- Finger grip on the end of a spring-loaded lock pin; one at each end, pushed sideways together by thumb and finger.
- The pin is 5 mm in diameter and slides in a 5 mm slot. Its flat end stands 0.2 mm proud of the slotted wall and has an M2.5 thread, 4 mm deep.
- The two knobs also keep the pin from sliding out endways.
- Push: 6 N on each to release, 9 N at the end of travel.
- A hinge pin's head lies nearby: keep within 8 mm of the lock pin's axis.
- Users may wear thin gloves, and must see at once where to press.
- Make 2,400 a year.

The knob has to be wider than the 5 mm slot and easy to find with a fingertip. A diameter of 10 mm does both and stays well inside the 8 mm radius. It stands 7.5 mm long, and a 3 mm radius cove round the middle narrows it to 8 mm, so a gloved finger settles in the groove and doesn't slide off.

It is a plain turned part in 6061-T6, drilled from one end. Red anodising marks the place to press.

An M2.5 screw holds it to the pin. The head sits in a 5 mm counterbore, 4.5 mm deep, out of the way of fingers. The 3 mm floor under the head lets a 6 mm screw reach 3 mm into the pin's 4 mm thread without bottoming. The wall between counterbore and cove is still 1.5 mm.

The part in CadQuery (millimetres):

```python
"""Lock knob."""

import cadquery as cq

M25_CLEAR = 2.7
POST_CHAMFER = 0.3
KNOB_D, KNOB_L, KNOB_WAIST, KNOB_COVE, KNOB_BORE, KNOB_FLOOR = 10, 7.5, 8, 3, 5, 3

cove = (
    cq.Workplane("XZ")
    .moveTo(KNOB_WAIST / 2 + KNOB_COVE, KNOB_L / 2)
    .circle(KNOB_COVE)
    .revolve(360, (0, 0, 0), (0, 1, 0))
)

result = (
    cq.Workplane("XY")
    .circle(KNOB_D / 2)
    .extrude(KNOB_L)
    .edges("%CIRCLE")
    .chamfer(POST_CHAMFER)
    .cut(cove)
    .faces(">Z")
    .workplane(origin=(0, 0, KNOB_L))
    .cboreHole(M25_CLEAR, KNOB_BORE, KNOB_L - KNOB_FLOOR)
)
```
